- A light-coloured ring that fills the gap between tyre and cover on the outer side of a mower's drive wheel.
- Datum: the wheel's axis and the end face of the hub's rim, heights outward.
- The rim's end face spans radius 88.1 to 90.6 mm. The ring rests there.
- The tyre surrounds it from radius 90.65 mm and ends 3.5 mm above the datum.
- The cover inside it has a radius of 82 mm.
- Six arms of the cover reach outward over the ring, 60° apart, 1.6 to 3.15 mm above the datum. Each is 8.9 mm wide at radius 83 and 3.6 mm at radius 90.2. They may hold the ring.
- Sun, rain, grit and scuffs against kerbs.
- 100,000 a year.

The ring carries no drive load, but it is seen, and it sits in the sun. ASA keeps its colour outdoors and moulds in one piece with a plain parting at the back.

The section runs from radius 83 to 90.2 mm, which leaves 1 mm to the cover and about 0.45 mm to the tyre. It is 3.2 mm high, so the tyre stands 0.3 mm prouder and meets a kerb first.

Six tapered notches, 1.6 mm deep, take the cover's arms. The arms hold the ring on the rim and stop it turning, so it needs no clips or glue. They also divide the visible ring into six arcs. The notches have 0.3 to 0.4 mm of play a side, and 1.6 mm of material stays under each. The upper edges are rounded by 0.6 mm.

The model, in FreeCAD:

```python
"""Trim ring, about the wheel's axis. Z points outward; the end face of the hub's rim, the datum, lies at Z = 40.5 (RIM_TOP)."""

import math

import FreeCAD as App
import Part
from FreeCAD import Vector

RIM_TOP = 40.5
TRIM_R, TRIM_TOP, LUGS = (83, 90.2), 43.7, 6


def turned(*points):
    """A solid of revolution about Z through (r, z) corners; a third number rounds that corner."""
    corners = [Vector(0, p[0], p[1]) for p in points]
    edges, ends = [], []
    for i, p in enumerate(points):
        corner = corners[i]
        if len(p) == 2:
            ends.append((corner, corner))
            continue
        radius = p[2]
        before = (corners[i - 1] - corner).normalize()
        after = (corners[(i + 1) % len(corners)] - corner).normalize()
        half = before.getAngle(after) / 2
        start = corner + before * (radius / math.tan(half))
        end = corner + after * (radius / math.tan(half))
        middle = corner + (before + after).normalize() * (radius / math.sin(half) - radius)
        edges.append(Part.Arc(start, middle, end).toShape())
        ends.append((start, end))
    for i in range(len(ends)):
        edges.append(Part.LineSegment(ends[i - 1][1], ends[i][0]).toShape())
    profile = Part.Face(Part.Wire(Part.sortEdges(edges)[0]))
    return profile.revolve(Vector(0, 0, 0), Vector(0, 0, 1), 360)


def trim_lug(play, z0, z1):
    outline = Part.makePolygon([
        Vector(TRIM_R[0] - 2.5, -5.4 - play, z0),
        Vector(TRIM_R[1] + 4 * play, -1.8, z0),
        Vector(TRIM_R[1] + 4 * play, 1.8, z0),
        Vector(TRIM_R[0] - 2.5, 5.4 + play, z0),
        Vector(TRIM_R[0] - 2.5, -5.4 - play, z0),
    ])
    return Part.Face(outline).extrude(Vector(0, 0, z1 - z0))


trim = turned((TRIM_R[0], RIM_TOP), (TRIM_R[1], RIM_TOP), (TRIM_R[1] - 0.1, TRIM_TOP, 0.6), (TRIM_R[0] + 0.1, TRIM_TOP, 0.6))
lug = trim_lug(0.3, TRIM_TOP - 1.6, TRIM_TOP + 1)
trim = trim.cut([lug.rotated(Vector(0, 0, 0), Vector(0, 0, 1), 90 + i * 360 / LUGS) for i in range(LUGS)])

result = trim
Part.show(result)
```
